Base plate for a cable winch and its electronics, built up outside a plastic case and then lowered in. Datum: case centre; mm.

- Case: opening 380 x 260, corner radius 20. M4 inserts at (±174,±116).
- Winch cheeks, M4 from below: (-78,-100), (-78,10), (-78,115), (78,-100), (78,-25), (78,50).
- Screwed from above, M4: drip liner (±62,-110), (±62,18); supply, 4.6 kg, (115,±113), (159,±113); contactor (54,64), (54,120); shunt (-156,-104), (-96,-104); bracket (-151,-60), (-151,-30); earth lug (-176,-78).
- Control board posts, M3: (-180,1), (-138,1), (-180,95), (-138,95).
- A 12 mm drain passes down at (0,-88).
- Load: cable pull up to 190 N upward through the cheeks.
- No access from below once in the case.
- 80 a year.

With no access from below later, the units on top need threads in the plate itself. That sets the thickness: 4 mm gives an M4 screw nearly six turns. I cut the plate by laser from 6061 and tap the holes, which saves nuts and inserts. Only the case screws and the cheeks' screws have clearance holes.

The outline is 374 x 254 mm, which leaves 3 mm to the case's opening on every side for lowering a wired chassis.

Under the liner the plate carries nothing but the liner's four screws. A window of 110 x 130 mm there saves about 150 g and lets the drain through. Its corners are rounded 15 mm. The metal left around it joins both cheeks, so the cable's pull goes from the cheeks to the four case screws.

I leave the surface bare: anodising would insulate the earth lug.

The model, in CadQuery:

```python
"""Chassis."""

import cadquery as cq


def four(x, y):
    return [(x, y), (-x, y), (-x, -y), (x, -y)]


CLEAR = {2.5: 2.9, 3: 3.4, 4: 4.5, 5: 5.5, 6: 6.6}
CHASSIS = (374, 254)
CHASSIS_T = 4
CHASSIS_AT = four(174, 116)
DRUM = (-45, 92)
CHEEK_X = 74
CHEEK_T = 8
CHEEK_FEET = {-1: (-100, 10, 115), 1: (-100, -25, 50)}
LINER_AT = [(x, y) for x in (-62, 62) for y in (-110, 18)]
RING_X = -131
BRACKET_AT = [(-20, -15), (-20, 15)]
SUPPLY_X = 137
SUPPLY_AT = four(22, 113)
SHUNT_AT = (-126, -104)
SHUNT_HOLES = [(0, -30), (0, 30)]
CONTACTOR_AT = (54, 92)
CONTACTOR_HOLES = [(0, -28), (0, 28)]
CONTROL_AT = (-159, 48)
CONTROL_HOLES = four(21, 47)


def shifted(origin, points):
    return [(origin[0] + x, origin[1] + y) for x, y in points]


FOOT_HOLES = [(side * (CHEEK_X + CHEEK_T / 2), y) for side in (1, -1) for y in CHEEK_FEET[side]]
BRACKET_HOLES, SUPPLY_HOLES = shifted((RING_X, DRUM[0]), BRACKET_AT), shifted((SUPPLY_X, 0), SUPPLY_AT)
EARTH_AT = (-176, -78)
CHASSIS_M4 = [*BRACKET_HOLES, *SUPPLY_HOLES, *shifted(CONTACTOR_AT, CONTACTOR_HOLES), *shifted(SHUNT_AT, [(y, x) for x, y in SHUNT_HOLES]), EARTH_AT]
CHASSIS_M3 = shifted(CONTROL_AT, CONTROL_HOLES)

window = (
    cq.Workplane("XY")
    .center(0, -35)
    .rect(110, 130)
    .extrude(CHASSIS_T)
    .edges("|Z")
    .fillet(15)
)

result = (
    cq.Workplane("XY")
    .rect(*CHASSIS)
    .extrude(CHASSIS_T)
    .edges("|Z")
    .fillet(22)
    .cut(window)
    .faces(">Z")
    .workplane(origin=(0, 0, 0))
    .pushPoints(CHASSIS_AT + FOOT_HOLES)
    .hole(CLEAR[4])
    .pushPoints(CHASSIS_M4 + LINER_AT)
    .hole(4)
    .pushPoints(CHASSIS_M3)
    .hole(3)
)
```
